- Lower leg of an indoor walking robot; six a year.
- Datum: the knee axis, which is level. The floor is 99 mm below it.
- Knee: an eye 7 mm across and 5.8 mm long on a 5 mm square thigh coming from the body side. It turns on a steel sleeve, 4.47 mm outside and 7.9 mm long, which a screw must clamp by its ends. From square to the thigh, the lower leg swings 20° in toward the body and 30° out.
- Guide rod, also from the body side: link ball 26 mm below the knee and 0.6 mm toward the body. The ball piece is 6 mm long with a 2 mm bore parallel to the knee axis; the link's eye is 6.6 mm across.
- Foot: a rubber block with a 5.9 x 6 mm tenon and a 3 mm sole.
- Load at the foot: 11 N up, 7 N along the knee axis.

Square tube, 8 x 8 mm with a 1 mm wall, answers three of the interfaces at once. Its 6 mm bore takes the foot's tenon, and its sides straddle both the knee eye and the guide ball. I use 6063-T6, sawn and then milled.

The top is slotted 6.1 mm wide and 8 mm below the knee, making a fork with a rounded end. The 8 mm outside is 0.1 mm more than the sleeve, so the screw nips the cheeks and then seats on steel. Both cheeks are bored 4.5 mm.

The guide link enters a window 12 mm high, cut only in the wall facing the body; the outer wall stays whole. A 2.2 mm hole takes the ball's screw across both sides.

The fork is weakest beside its bores, where 3.5 mm of each cheek's width is left: 7 N x 99 mm over 21 mm³ gives about 33 MPa.

The model, in CadQuery:

```python
"""Shin. The knee is the origin. A fork takes the knee eye, a window in the inner wall the guide link."""

import cadquery as cq

M2_CLEAR = 2.2
SHIN = 99
GUIDE_DROP, GUIDE_INSET = 26, 0.6  # the guide ball in the shin: under the knee, toward the body
KNEE_BORE = 4.5
FORK_PLAY = 0.1  # over the knee sleeve and over the guide ball, which their screws close: knee at 0.6 N m, guide ball at 0.15
SHIN_TUBE, SHIN_WALL, FORK_DEPTH, WINDOW_HEIGHT, SLOT_CORNER = 8, 1, 8, 12, 1.6
SHIN_INSIDE = SHIN_TUBE - 2 * SHIN_WALL
FORK_WIDTH, WINDOW_DEPTH = SHIN_INSIDE + FORK_PLAY, 6.5  # the cutter skims the tube's raw bore
FOOT_HEIGHT = 3

fork = (
    cq.Workplane("XY")
    .box(2 * SHIN_TUBE, FORK_WIDTH, 2 * FORK_DEPTH)
    .edges("|X")
    .fillet(SLOT_CORNER)
)
window = (
    cq.Workplane("XY")
    .box(WINDOW_DEPTH, FORK_WIDTH, WINDOW_HEIGHT, centered=(False, True, True))
    .edges("|X")
    .fillet(SLOT_CORNER)
    .translate((-SHIN_TUBE / 2, 0, -GUIDE_DROP))
)
bores = (
    cq.Workplane("XZ")
    .circle(KNEE_BORE / 2)
    .moveTo(-GUIDE_INSET, -GUIDE_DROP)
    .circle(M2_CLEAR / 2)
    .extrude(SHIN_TUBE, both=True)
)

shin = (
    cq.Workplane("XZ")
    .moveTo(-SHIN_TUBE / 2, 0)
    .threePointArc((0, SHIN_TUBE / 2), (SHIN_TUBE / 2, 0))
    .lineTo(SHIN_TUBE / 2, FOOT_HEIGHT - SHIN)
    .lineTo(-SHIN_TUBE / 2, FOOT_HEIGHT - SHIN)
    .close()
    .extrude(SHIN_TUBE / 2, both=True)
    .cut(cq.Workplane("XY").box(SHIN_INSIDE, SHIN_INSIDE, 2 * SHIN))
    .cut(fork)
    .cut(window)
    .cut(bores)
)

result = shin
```
